- Grips one end of an open toothed belt. Two face each other, 4 mm apart, and a long M5 screw through both pulls the ends together to tension the belt.
- Belt: HTD 5M, 20 mm wide, teeth 2.1 mm high, back 1.7 mm thick. Datum: its toothed side, from which the tensioning screw's axis lies 10 mm.
- A 9.53 mm plate lies on the belt's back. It is clamped to this part after tensioning, by M4 × 20 screws from the plate's side, 27.6 mm apart across the belt.
- Pull: up to 600 N.
- The belt's other run passes behind; a clamp on it comes within 33 mm of the datum.
- 1,600 a year.

Teeth should carry the pull, not friction. The block is 30 mm long and has six grooves, so each tooth takes 600 / 6 = 100 N. The grooves are 3.4 mm wide and 2.2 mm deep. They end just outside the belt's edges, so it can't creep out sideways.

The M4 threads fall just beyond the groove ends, which sets the width at 35 mm. The tensioning screw has a plain 5.5 mm hole lengthwise, so the same piece serves at its head and at its nut. Around a hole 10 mm deep, 16 mm of thickness leaves 3 mm behind it and 5 mm up to the groove floors, and keeps 17 mm from the clamp that passes.

It is milled from 6061 bar, with the grooves cut by a small end mill.

CAD program (FreeCAD, mm):

```python
"""Draw clamp."""

import FreeCAD as App
import Part
from FreeCAD import Vector

X, Y, Z = Vector(1, 0, 0), Vector(0, 1, 0), Vector(0, 0, 1)
PITCH = {3: 0.5, 4: 0.7, 5: 0.8, 6: 1, 8: 1.25, 10: 1.5, 12: 1.75}
CLEARANCE = {3: 3.4, 4: 4.5, 5: 5.5, 6: 6.6, 8: 9, 10: 11, 12: 13.5}


def pair(half, middle=0):
    return middle - half, middle + half


TOOTH_PITCH = 5
TOOTH_HIGH = 2.1
BELT_BACK = 1.7
KICK_BELT = 20
CLAMP_LONG = 30
CLAMP_WIDE = 35
CLAMP_HOLES = 13.8
DRAW_THICK = 16
DRAW_HOLE = 10


def clamp_screws(length, grip):
    """A pattern of screws: each seat lies under a head; grip is what they pass before their thread.

    Origin: the belt's toothed side, its back toward +z.
    """
    return 4, length, grip, [Vector(0, y, grip) for y in pair(CLAMP_HOLES)]


CARRIER_THICK = 9.53
DRAW_CLAMP_SCREWS = clamp_screws(20, BELT_BACK + CARRIER_THICK)


def boss(d, span, point, out=Z):
    """A cylinder along out, its span measured from the point."""
    return Part.makeCylinder(d / 2, span[1] - span[0], point + out * span[0], out)


def slot(long, wide, span, point):
    """A round-ended slot, long in y."""
    r, h = wide / 2, (long - wide) / 2
    a, b, c, d = Vector(r, -h, 0), Vector(r, h, 0), Vector(-r, h, 0), Vector(-r, -h, 0)
    wire = Part.Wire([
        Part.LineSegment(a, b).toShape(),
        Part.Arc(b, Vector(0, h + r, 0), c).toShape(),
        Part.LineSegment(c, d).toShape(),
        Part.Arc(d, Vector(0, -h - r, 0), a).toShape(),
    ])
    face = Part.Face(wire).translated(point + Z * span[0])
    return face.extrude(Z * (span[1] - span[0]))


def tap(screws):
    """Tapped holes: blind with the tap drill running on."""
    d, length, grip, seats = screws
    pitch, end = PITCH[d], length + 1.5
    holes = []
    for seat in seats:
        holes.append(boss(d, (-end, -grip), seat))
        holes.append(boss(round(d - pitch + 0.01, 1), (-end - 3 * pitch, -end), seat))
    return holes


def tooth_gaps(first, count, wide, top):
    """Grooves for the teeth of an HTD 5M belt; their ends keep it from creeping out sideways."""
    return [slot(wide + 2.4, 3.4, (-TOOTH_HIGH - 0.1, 0), Vector(first + k * TOOTH_PITCH, 0, top)) for k in range(count)]


def toothed_block(thick):
    block = Part.makeBox(CLAMP_LONG, CLAMP_WIDE, thick, Vector(-CLAMP_LONG / 2, -CLAMP_WIDE / 2, -thick))
    return block.cut(tooth_gaps((TOOTH_PITCH - CLAMP_LONG) / 2, CLAMP_LONG // TOOTH_PITCH, KICK_BELT, 0))


clamp = toothed_block(DRAW_THICK)
for hole in tap(DRAW_CLAMP_SCREWS):
    clamp = clamp.cut(hole)
clamp = clamp.cut(boss(CLEARANCE[5], pair(CLAMP_LONG / 2), Vector(0, 0, -DRAW_HOLE), X))

result = clamp.removeSplitter()
Part.show(result)
```
